- Job: right wall of a small robot's box, 119 long and 77 high, with a gearmotor inside and its wheel outside.
- Datum: lower front corner, (y to the rear, z up).
- Gearmotor on the inner face: 5.4 mm shaft at (36, 14.5), 4 mm pip at (47, 14.5), M3 screws at (56.6, 5.75) and (56.6, 23.25).
- Nuts on the wheel sweep radius 14.5 to 21.5, 5.7 mm outside the inner face.
- Shelf tabs 12 wide, 3 thick, undersides at z = 28, centred on y = 30 and 46.
- USB plug, 12 × 9, at (38, 59.2).
- Front and rear, 3 thick: tongues 15.2 wide at z = 23.1 and 53.9.
- Floor and lid, 3 thick: tongues 16.8 wide at y = 42.5 and 76.5, 16.9 at both ends.
- M3 × 10 screws enter the front and rear edges at those z, and the lower edge at y = 12.5 and 106.5. They are undone at repairs. The lid lies on without screws.
- Tyre load 2.6 N, torque 0.037 N m.
- 500 a year.

Screws that are undone at every repair would soon strip threads cut in a wooden edge. So I put steel nuts in the wall: T-slots 3.2 wide and 12.5 deep, with a 5.8 × 2.7 mm pocket that keeps the nut from turning. A laser cuts them with the outline, in 3 mm plywood.

The wheel's nuts pass 5.7 − 3 = 2.7 mm from the outer face and sweep over the motor's screws. A 2.4 mm pan head would leave 0.3, so both holes are countersunk to 7 mm and the heads lie flush. This is the one step after the laser.

The pip sits in a 4.4 mm hole, with 0.2 mm of play all round. The two screws place the motor: their countersunk heads centre themselves in the wall, and the gearbox's 3.2 mm holes leave them only 0.1 mm all round. The shaft hole is 8 mm, plain clearance, because the gearbox has its own bearings. The shelf's slots are 12.2 × 3.3, to take a thick sheet. The USB opening is 13 × 10 with rounded corners. Edge notches leave the tongues 0.2 mm on each side.

CAD program (build123d, mm):

```python
"""Right side panel.

The origin is the middle of the inner face, 59.5 behind and 38.5 above the brief's datum.
In the finished part the front lies toward +x, y runs up and z outward.
"""

from build123d import *

HEIGHT = 100
SHEET = 3
BOX_W = 77  # the face is square
BOX_L = 119
END_FINGERS = 5
SIDE_FINGERS = 7
FINGER_PLAY = 0.2
END_FINGER = BOX_W / END_FINGERS
SIDE_FINGER = BOX_L / SIDE_FINGERS
MID_Z = HEIGHT - BOX_W / 2
MID_Y = BOX_L / 2
M3_HOLE = 3.2
SLOT_DEPTH = 12.5
POCKET_AT = 6.5
POCKET_W = 5.8
POCKET_L = 2.7
FLOOR_SCREW_Y = 47  # each way from the middle
AXLE_Y = 36
CORD = 3
MIDDLE_D = 69
AXLE_Z = MIDDLE_D / 2 + CORD
MOUNT_AT = 20.6
MOUNT_PITCH = 17.5
PIP_AT = 11
PIP_D = 4
SHAFT_HOLE = 8
COUNTERSINK = 7  # the wheel's nuts pass over the gearmotor's screws
DECK_Z = 51
DECK_TOP = DECK_Z + SHEET
TAB = 12
TAB_SLOT = (TAB + FINGER_PLAY, SHEET + 0.3)  # for the thickest sheet
SIDE_TAB_YS = (30, 46)
PCB = 1.6
MAIN_Y = 38
BOARD_POST = 12
MAIN_Z = DECK_TOP + BOARD_POST
STRIP_H = 8.5
MODULE_STAND = 2.5
USB_SHELL = (7.7, 9.2, 4)  # Mini-B
USB_OPENING = (13, 10)
USB_Z = MAIN_Z + 2 * PCB + STRIP_H + MODULE_STAND + USB_SHELL[2] / 2
STANDING = (Align.CENTER, Align.MIN)


def row(count, pitch):
    """Places of a centred row."""
    return [(k - (count - 1) / 2) * pitch for k in range(count)]


def t_slot():
    """Screw slot and nut pocket; the box's outer face is at x = 0 and the slot runs toward -x."""
    with BuildSketch() as slot:
        Rectangle(SLOT_DEPTH, M3_HOLE, align=(Align.MAX, Align.CENTER))
        with Locations((-POCKET_AT, 0)):
            Rectangle(POCKET_L, POCKET_W, align=(Align.MAX, Align.CENTER))
    return slot.sketch


def side_outline():
    """A side panel, with the front toward -x."""
    with BuildSketch() as outline:
        Rectangle(BOX_L, BOX_W)
        with GridLocations(2 * SIDE_FINGER, BOX_W, 4, 2):
            Rectangle(SIDE_FINGER + FINGER_PLAY, 2 * SHEET, mode=Mode.SUBTRACT)
        with GridLocations(BOX_L, 2 * END_FINGER, 2, 2):
            Rectangle(2 * SHEET, END_FINGER + FINGER_PLAY, mode=Mode.SUBTRACT)
        # T-slots for face and rear, then for floor and lid; the lid's stay empty
        with PolarLocations(BOX_L / 2, 2), GridLocations(0, 2 * END_FINGER, 1, 2):
            add(t_slot(), mode=Mode.SUBTRACT)
        with PolarLocations(BOX_W / 2, 2, start_angle=90), GridLocations(0, 2 * FLOOR_SCREW_Y, 1, 2):
            add(t_slot(), mode=Mode.SUBTRACT)
        # The gearmotor's shaft and pip and the deck's tabs lie behind the wheel
        with Locations((AXLE_Y - MID_Y, AXLE_Z - MID_Z)):
            Circle(SHAFT_HOLE / 2, mode=Mode.SUBTRACT)
            with Locations((PIP_AT, 0)):
                Circle(PIP_D / 2 + 0.2, mode=Mode.SUBTRACT)
        with Locations([(y - MID_Y, DECK_Z - MID_Z) for y in SIDE_TAB_YS]):
            Rectangle(*TAB_SLOT, align=STANDING, mode=Mode.SUBTRACT)
    return outline.sketch


def motor_holes(side):
    """Where a gearmotor's two screws enter the outer face of the left (1) or the right (-1) side panel."""
    return [(side * (AXLE_Y + MOUNT_AT - MID_Y), AXLE_Z + z - MID_Z, SHEET) for z in row(2, MOUNT_PITCH)]


with BuildPart() as panel:
    with BuildSketch():
        add(side_outline())
        with Locations((MAIN_Y - MID_Y, USB_Z - MID_Z)):  # over the wheel
            RectangleRounded(*USB_OPENING, 1.5, mode=Mode.SUBTRACT)
        mirror(about=Plane.YZ, mode=Mode.REPLACE)
    extrude(amount=SHEET, dir=(0, 0, 1))
    with Locations(motor_holes(-1)):
        CounterSinkHole(M3_HOLE / 2, COUNTERSINK / 2, counter_sink_angle=90)

result = panel.part
```
